In a toy that is robot and car by turns, the left upper arm also carries a rear wheel. The datum is the shoulder ball's centre: outward, back, up. The ball is 7 mm, acetal, on a 3.8 mm stem from the inner side; it must hold 6 N mm and pop out when forced. The elbow's axis runs outward at 7 forward, 31.6 down. The forearm's lug starts at 6.1 outward and sends a split peg inward that springs in a 4.8 mm bore, with barbs from 0.1 outward to 2.3 inward; its square corner, 4.9 above and 6.3 behind the axis, needs a stop when the arm is straight. The wheel's axis is at 7 forward, 13 down; its inner face is at 8.3, its bore 4.9 mm and 5 long, with a 6.4 mm recess beyond. In the car a 3.2 mm shaft end, at 4 back and 12 down, presses forward with up to 16 N between 6.1 and 7.4 outward. Make 100,000 a year.

Socket, axle and elbow ring are all springy or round features, and ABS moulds them in one piece, cored from behind.

The ball sits between the arm's front wall and a spring jaw about 2 mm thick, each with a 4.4 mm hole as its seat. The ball holds the jaw open by 0.24 mm, for an estimated 15 N. That gives 17 N mm in lift against the 6 needed. On the way in the jaw opens 0.36 mm more, close to what ABS stands, so it needs a trial.

The wheel runs on a 4.6 mm split peg, 5.4 mm long to its barbs, which leaves 0.3 mm of play in the bore and 0.4 along it.

The elbow ring is 11 mm across. Its bore is 4.8 mm only over the inner 1.1 mm, where it grips near the barbs, and widens to 5.4 so that the prongs can flex. A shelf 5.1 mm above the axis stops the lug. A small saddle, 0.1 mm short of the shaft, takes its push beside the wheel.

CAD program (CadQuery, mm):

```python
"""Left upper arm."""

import math
import cadquery as cq


def rect(across, up):
    """The outline between two values of each coordinate."""
    return [(across[0], up[0]), (across[1], up[0]), (across[1], up[1]), (across[0], up[1])]


DRAFT = 1
SLIGHT = 0.6
SEAM_DEPTH = 0.25
GAP = 0.2
LEAD_IN = 0.3  # chamfer of pins and bores
CLEAR = 60  # a cut that goes right through
SHOULDER_BALL = (7, 4.4, 0.24, 0.36)
AXLE_PEG, ELBOW_PEG = (4.6, 0, 0.5, 3.6, 1.6), (4.8, 0.12, 0.5, 4, 0)
BARB_LENGTH, BARB_LAND, BARB_RAMP = 2.4, 0.6, 1.1
HUB_LENGTH = 5
WHEEL_BORE, AXLE_LENGTH = AXLE_PEG[0] + 0.3, HUB_LENGTH + 2 * GAP
ARM_AXIS, ARM_WHEEL, ELBOW = -7, -13, -31.6  # from the shoulder ball: y of the arm's middle, z of wheel and elbow
ARM_BACK = -2.4
ARM_BLOCKS = {  # outline and y of the front
    "shoulder": ([(-3.1, 13), (4.3, 10.6), (4.6, 8.6), (7.3, 7), (7.6, -12.4), (2.6, -12.4), (0.8, -4.4), (-3.1, -3.5)], -10),
    "fin": ([(-2.7, -2.8), (-4.9, -2.8), (-7.8, -8.2), (-4.8, -11.8), (-3.6, -15), (-3.3, -18), (-0.2, -19.1), (4, -19.1), (4, -2.8)], -8.4),
    "upper step": ([(-1.6, -17), (3, -17), (3, -21.3), (-1.3, -21.3)], -9),
    "lower step": ([(0.2, -20), (3, -20), (3, -24), (0.4, -24)], -8.5),
    "lower block": ([(2, -12), (7.4, -12), (7.7, -24.6), (5.9, -24.6), (5.9, -27.5), (2.6, -27.5), (2, -24.6)], -9.2),
}
SHOULDER_SLOPE = [(-10.5, 4.6), (-3.4, 13.5), (-10.5, 13.5)]
ARM_RELIEF = {
    "centre plate": ([(-3.6, -9), (1, -5), (3.6, -9.8), (3.2, -15.7), (-0.2, -19), (-3.2, -17.9)], -8.3, -11, 17),
    "chevron": ([(2.4, -20.6), (5.3, -18.9), (7.3, -20.6), (7.4, -24.4), (2.4, -24.4)], -9.1, -10.3, 20),
    "rib": (rect((3.9, 5.9), (-19.6, -15)), -9.1, -9.9, 20),
    "eye of the shoulder": ([(-2.9, 3.9), (1.8, 3.9), (4.4, 1.6), (4.2, -2.2), (1.6, -4.3), (-2.9, -3.3)], -9.9, -10.4, 30),
    "ridge": ([(3.6, 2.1), (4.2, 1.4), (6.9, 3.9), (6.9, 4.9)], -9.9, -10.3, 25),
    "rim": ([(1, -4.5), (1.9, -4), (3.9, -10.4), (3, -10.4)], -9.9, -10.35, 25),
}
STUD = ((-1.1, 6.6), (3.4, 1.4), -7.1, -9.6)  # centre; diameter, and that of its dimple; foot and face
ARM_RIBS = ([(0.2, -8.9), (2.1, -9.5), (2.1, -10), (0.2, -9.4)], 5, 1.05, -10.9, -11.35)  # outline, count, pitch, foot, face
FIN_LOUVRES = ([(-4.3, -3.7), (-3.5, -4.1), (-1.9, -6.9), (-2.7, -7.4)], (-1.35, -1.2), -7.7)  # outline, step to the second, floor
AXLE_PAD = (5, 2.7, 8.1)  # diameter; from x to x
SHOULDER_WINDOW = ((0.4, 0), 5.6, -3.9)  # centre, diameter, floor
ARM_POCKETS = [([(-1.6, 4.65), (5.8, 4.65), (5.8, 6.1), (3.2, 7.6), (-1.6, 9)], -5.2),
               ([(-2.8, -5.65), (6, -5.65), (6.1, -23), (2, -22.6), (1.6, -19.8), (-0.1, -19.8), (-1.4, -16), (-3.3, -11.3), (-5.9, -8)], -6.6)]
SADDLE = (rect((6.1, 7.4), (-14.2, -9.8)), 2.3)  # in the car the 3.2 mm shaft end presses on it, over the axle: outline, y of its top
JAW = [(-4, -3), (7.3, -3), (7.3, 4.5, 2), (3, 4.5), (-4, 4.1)]  # the spring jaw behind the ball, seen from above
JAW_FACE = (((0, 0), 3.4), ((6, -0.5), 5.1))  # and from behind: circles at its tip and its root
JAW_POST, JAW_ROUND, JAW_MOUTH = 5.2, 1.4, ((-2.3, -3.4), 3.6)  # x of its post, the radius there; x of both ends of its lead-in, and half its mouth
ELBOW_RING, ELBOW_D, ELBOW_SLOT = (0.3, 5.9), 11, (3, 4.2)  # x of its faces; the slot across its inner face: x of the floor, width
ELBOW_COLLAR, ELBOW_LAND, ELBOW_MOUTH = 6.8, 1.1, 5.4  # the collar carries the barbs across the slot; length and mouth of the bore
ELBOW_STOP = (5.1, 6.3)  # of the straight arm: above the elbow's axis, and its reach behind it


def span(width, middle=0):
    return middle - width / 2, middle + width / 2


def polar(centre, radius, angle):
    return centre[0] + radius * math.cos(math.radians(angle)), centre[1] + radius * math.sin(math.radians(angle))


def place(axis, point, along):
    """The point in space of a point across an axis."""
    u, v = point
    return {"x": (along, u, v), "y": (u, along, v), "z": (u, v, along)}[axis]


def inset(corners, distance):
    """An outline moved inward by distance, with sharp corners."""
    sides = list(zip(corners, corners[1:] + corners[:1]))
    turn = math.copysign(1, sum(a[0] * b[1] - b[0] * a[1] for a, b in sides))
    normals = [(turn * (a[1] - b[1]) / math.dist(a, b), turn * (b[0] - a[0]) / math.dist(a, b)) for a, b in sides]
    moved = []
    for i, (x, y) in enumerate(corners):
        (px, py), (qx, qy) = normals[i - 1], normals[i]
        reach = distance / (1 + px * qx + py * qy)
        moved.append((x + reach * (px + qx), y + reach * (py + qy)))
    return moved


def prism(axis, corners, start, end, slope=0):
    """An outline across an axis, extruded from start to end and narrowing by slope on the way."""
    narrowed = inset(corners, abs(end - start) * math.tan(math.radians(slope)))
    foot = [place(axis, corner, start) for corner in corners]
    face = [place(axis, corner, end) for corner in narrowed]
    loops = [foot, face] + [[foot[i - 1], foot[i], face[i], face[i - 1]] for i in range(len(foot))]
    faces = [cq.Face.makeFromWires(cq.Wire.makePolygon([cq.Vector(*p) for p in loop], close=True)) for loop in loops]
    return cq.Workplane(obj=cq.Solid.makeSolid(cq.Shell.makeShell(faces)))


def turned(plane, profile):
    """A solid of revolution about a plane's normal, from (radius, height) corners."""
    body = cq.Workplane("XZ").polyline(profile).close().revolve(360, (0, 0), (0, 1))
    return cq.Workplane(obj=body.val().moved(cq.Location(plane)))


def disc(axis, centre, diameter, start, end, slope=0):
    """A round prism."""
    r, height = diameter / 2, abs(end - start)
    plane = cq.Plane(origin=place(axis, centre, start), normal=place(axis, (0, 0), end - start))
    return turned(plane, [(0, 0), (r, 0), (r - height * math.tan(math.radians(slope)), height), (0, height)])


def slab(axis, corners, parting, first, last, slope=DRAFT):
    """A pad with draft both ways from the mould's parting."""
    return prism(axis, corners, parting, first, slope).union(prism(axis, corners, parting, last, slope))


def eye(centre, diameter, faces, parting):
    """A round pad along x between two faces, which have draft along y, both ways from the parting."""
    body = slab("y", rect(faces, span(2 * CLEAR)), parting, *span(16, parting), SLIGHT)
    return body.intersect(disc("x", centre, diameter, *span(CLEAR)))


def split_peg(plane, length, peg):
    """A snap peg that stands on plane, slit along the plane's x, with a barb on each half."""
    diameter, spread, barb, width, slit = peg
    r, land, tip = diameter / 2, length + BARB_LAND, length + BARB_LENGTH
    body = (
        turned(cq.Plane((0, spread, 0)), rect((0, r), (0, length)))
        .union(turned(cq.Plane((0, barb, 0)), [(0, length), (r, length), (r, land), (r - BARB_RAMP, tip), (0, tip)]))
        .intersect(prism("z", rect(span(width), (slit / 2, CLEAR)), tip, 0, -SLIGHT))
        .mirror("XZ", union=True)
    )
    return cq.Workplane(obj=body.val().moved(cq.Location(plane)))


def seat_face(joint):
    """How far from a ball's centre the face lies in whose hole it sits."""
    diameter, seat, *_ = joint
    return math.sqrt(diameter ** 2 - seat ** 2) / 2


def jaw_face(joint):
    """The same for the spring jaw, drawn free."""
    return seat_face(joint) - joint[2]


def ball_throat(joint, side, depth, mouth):
    """The groove along x by which a ball snaps into the seat behind it (side 1) or in front of it; the ball stands depth into it."""
    groove = disc("x", (-side * depth, 0), joint[0], 0, mouth, -SLIGHT)
    return groove.intersect(prism("x", rect((0, side * CLEAR), span(CLEAR)), *span(CLEAR)))


def elbow_bore():
    """It grips the peg near its barbs, and widens toward the peg's root."""
    r, (inner, outer) = ELBOW_PEG[0] / 2, ELBOW_RING
    return turned(
        cq.Plane(origin=(0, ARM_AXIS, ELBOW), normal=(1, 0, 0)),
        [(0, 0), (r, 0), (r, inner + ELBOW_LAND), (ELBOW_MOUTH / 2, outer - LEAD_IN), (ELBOW_MOUTH / 2 + LEAD_IN, outer), (0, outer)],
    )


def spring_jaw():
    """The jaw's outline from above, within a belt round the two circles of its face."""
    # On the ZX plane, so the circles' coordinates are (z, x)
    (a, ra), (b, rb) = ((centre[::-1], radius) for centre, radius in JAW_FACE)
    way, spread = math.degrees(math.atan2(b[1] - a[1], b[0] - a[0])), math.degrees(math.acos((ra - rb) / math.dist(a, b)))
    belt = (
        cq.Workplane("ZX", origin=(0, JAW[0][1], 0))
        .moveTo(*polar(a, ra, way + spread))
        .threePointArc(polar(a, ra, way + 180), polar(a, ra, way - spread))
        .lineTo(*polar(b, rb, way - spread))
        .threePointArc(polar(b, rb, way), polar(b, rb, way + spread))
        .close()
        .extrude(JAW[2][1] - JAW[0][1], taper=DRAFT)
    )
    return (
        prism("z", [corner[:2] for corner in JAW], *span(CLEAR))
        .edges("|Z and >X and >Y")
        .fillet(JAW[2][2])
        .intersect(belt)
    )


def shoulder_room():
    """The room of the shoulder ball between the arm and its jaw, and the throat in each."""
    front, back, ((lip, edge), mouth), (_, _, spring, catch) = -seat_face(SHOULDER_BALL), jaw_face(SHOULDER_BALL), JAW_MOUTH, SHOULDER_BALL
    (_, middle), reach = JAW_FACE[1]
    gap = [(JAW_POST, front), (JAW_POST, back), (lip, back), (edge, mouth), (-20, mouth + LEAD_IN), (-20, -mouth - LEAD_IN), (edge, -mouth), (lip, front)]
    room = prism("z", gap, *span(2 * reach + GAP, middle)).edges("|Z and >X").fillet(JAW_ROUND)
    for side, depth in ((1, spring + catch / 2), (-1, catch / 2)):
        room = room.union(ball_throat(SHOULDER_BALL, side, depth, 2 * edge))
    return room


def make_left_upper_arm():
    """Shoulder socket, rear axle and elbow ring. The shoulder ball is the origin."""
    elbow = (ARM_AXIS, ELBOW)
    arm = cq.Workplane("XY")
    for corners, front in ARM_BLOCKS.values():
        arm = arm.add(slab("y", corners, ARM_AXIS, front, ARM_BACK)) if not arm.objects else arm.union(slab("y", corners, ARM_AXIS, front, ARM_BACK))
    arm = arm.cut(prism("x", SHOULDER_SLOPE, *span(CLEAR)))
    for relief in ARM_RELIEF.values():
        arm = arm.union(prism("y", *relief))
    centre, (diameter, dimple), foot, face = STUD
    arm = arm.union(disc("y", centre, diameter, foot, face, 12))
    arm = arm.cut(disc("y", centre, dimple, face, face + 2 * SEAM_DEPTH, 20))
    rib, count, pitch, foot, face = ARM_RIBS
    for k in range(count):
        arm = arm.union(prism("y", rib, foot, face).translate((0, 0, -k * pitch)))
    louvre, step, floor = FIN_LOUVRES
    for x, z in ((0, 0), step):
        arm = arm.cut(prism("y", louvre, ARM_BLOCKS["fin"][1], floor, 10).translate((x, 0, z)))

    # The rear wheel's axle
    arm = arm.union(disc("x", (ARM_AXIS - 0.9, ARM_WHEEL), AXLE_PAD[0], AXLE_PAD[1], AXLE_PAD[2] - GAP))
    arm = arm.union(disc("x", (ARM_AXIS, ARM_WHEEL), WHEEL_BORE + 1, AXLE_PAD[2] - 1, AXLE_PAD[2]))
    arm = arm.union(split_peg(cq.Plane((AXLE_PAD[2], ARM_AXIS, ARM_WHEEL), (0, 1, 0), (1, 0, 0)), AXLE_LENGTH, AXLE_PEG))
    saddle = prism("y", SADDLE[0], ARM_BACK - GAP, SADDLE[1], SLIGHT)
    arm = arm.union(saddle.edges(">Y").edges("<X").chamfer(LEAD_IN))

    # The elbow's ring, and the stop of the straight arm
    arm = arm.union(eye(elbow, ELBOW_D, ELBOW_RING, ARM_AXIS))
    arm = arm.cut(slab("y", rect((0, ELBOW_SLOT[0]), span(ELBOW_SLOT[1], ELBOW)), ARM_AXIS, *span(ELBOW_D + 1, ARM_AXIS), -SLIGHT))
    arm = arm.union(eye(elbow, ELBOW_COLLAR, ELBOW_RING, ARM_AXIS))
    arm = arm.cut(elbow_bore())
    stop = rect((ELBOW_RING[1] - 1, AXLE_PAD[2]), span(2.4, ELBOW + ELBOW_STOP[0] + 1.2))
    arm = arm.union(prism("y", stop, ARM_AXIS, ARM_AXIS + ELBOW_STOP[1], SLIGHT))

    # The socket: the ball snaps between the arm and a spring jaw behind it
    arm = arm.union(spring_jaw()).cut(shoulder_room())
    arm = arm.cut(disc("y", (0, 0), SHOULDER_BALL[1], ARM_AXIS, JAW[2][1]))
    centre, diameter, floor = SHOULDER_WINDOW
    arm = arm.cut(disc("y", centre, diameter, ARM_RELIEF["eye of the shoulder"][2], floor, SLIGHT))
    for corners, floor in ARM_POCKETS:
        arm = arm.cut(prism("y", corners, ARM_BACK, floor, DRAFT))
    return arm


result = make_left_upper_arm()
```
